This crosswise member stands in the middle of an underwater vehicle's welded aluminium frame. It joins four frame tubes and carries the front of the electronics pod and several smaller units.

Positions are (distance from the centreline, height above the floor), in mm:

- Outer tubes, 34.9 across: (±185, 340). Inner tubes, 25.4 across: (±100, 335).
- Pod cap, 178 across, centred at (0, 408): four M6 bolts on a 152 circle, at 45° to the vertical. Its plugs reach out to a radius of 61 and must pass through.
- Two oil compensators: M6 bolts at (±131, 203) and (±155, 203).
- Two lever blocks: M5 bolts at (±125, 218) and (±125, 240).
- Sensor hanger, port side only: M5 bolts at (34, 244) and (88, 244).
- Two 6 mm leads pass at height 280, 25 and 92 to port.
- In a lift, each outer tube pulls down with up to 360 N.

Seawater; 12 a year.

Every neighbour meets this member in one plane, so a flat plate does the whole job. I laser-cut it from 6.35 mm 5052, which welds well and stands seawater. All the holes come in the same cut, so they keep their places to one another.

The tube holes are 0.3 mm over the tubes, enough to slide them in for welding. A 128 mm opening lets the pod's plugs through with 3 mm to spare and leaves a land for the bolts on their 152 mm circle.

A window 284 mm wide and 50 mm high passes the leads and saves weight. Above it, 58 mm of plate carries the load from the outer tubes to the inner ones. The moment there is 360 × 85 = 30.6 N m. Less the inner tube's hole, the section modulus is about 3,250 mm³, which gives 9 MPa. The same moment runs on between the inner tubes, and under the pod's opening only 38 mm of plate is left above the window. If that strip took it all, with a modulus of about 1,530 mm³, it would see 20 MPa. Even 5052 softened by welding yields only at about 65 MPa, so the plate holds.

The outline reaches only as far as the holes need, with its corners rounded to 6 mm.

CAD program (FreeCAD, mm):

```python
"""Mid bulkhead."""

import FreeCAD as App
import Part
from FreeCAD import Vector
from math import cos, radians, sin

tube_d = 34.925
rail_d = 25.4
plate = 6.35
skid_x = 185
frame_z = 340
rail_x = 100
rail_z = 335
stern_x = 143
stern_z = 174
head_holes = (12, 29)
lever_arm = 52
block_thick = 22
pod_z = 408
pod_pcd = 152
hanger_z = 218
SIDES = (1, -1)


def polar(r, angle):
    return (r * cos(radians(angle)), r * sin(radians(angle)))


def mirrored(half):
    """A whole outline from its right half, which is listed from the bottom up."""
    return [*half, *((-x, y) for x, y in half[::-1] if x)]


def flat_piece(points, r, thickness):
    """A flat piece with round corners."""
    corners = [Vector(x, y, 0) for x, y in points]
    face = Part.Face(Part.makePolygon(corners + corners[:1]))
    piece = face.extrude(Vector(0, 0, thickness))
    uprights = [e for e in piece.Edges if e.BoundBox.ZLength > thickness / 2]
    return piece.makeFillet(r, uprights)


def pierced(points, r, thickness, holes, windows=()):
    """A plate with round corners, round holes {diameter: places} and windows."""
    cutters = [flat_piece(window, 8, thickness) for window in windows]
    for d, spots in holes.items():
        for x, y in spots:
            cutters.append(Part.makeCylinder(d / 2, thickness, Vector(x, y, 0)))
    return flat_piece(points, r, thickness).cut(cutters)


def pair(*spots):
    return [(s * x, y) for x, y in spots for s in SIDES]


block_x = stern_x - 7 - block_thick / 2
head_bolts = pair(*((stern_x + s * head_holes[0], stern_z + head_holes[1]) for s in SIDES))
block_bolts = pair((block_x, stern_z + lever_arm - 8), (block_x, stern_z + lever_arm + 14))
hanger_bolts = [(x, hanger_z + 26) for x in (34, 88)]
pod_bolts = [polar(pod_pcd / 2, 45 + 90 * k) for k in range(4)]


def make_mid_bulkhead():
    half = [(104, 230), (112, stern_z + 18), (166, stern_z + 18), (166, 290), (210, 312), (210, 364), (98, 364), (88, 460), (52, 490)]
    holes = {
        tube_d + 0.3: pair((skid_x, frame_z)),
        rail_d + 0.3: pair((rail_x, rail_z)),
        128: [(0, pod_z)],
        6.6: head_bolts + [(x, pod_z + z) for x, z in pod_bolts],
        5.5: block_bolts + hanger_bolts,
    }
    return pierced(mirrored(half), 6, plate, holes, [mirrored([(142, 256), (142, 306)])])


result = make_mid_bulkhead()
Part.show(result)
```
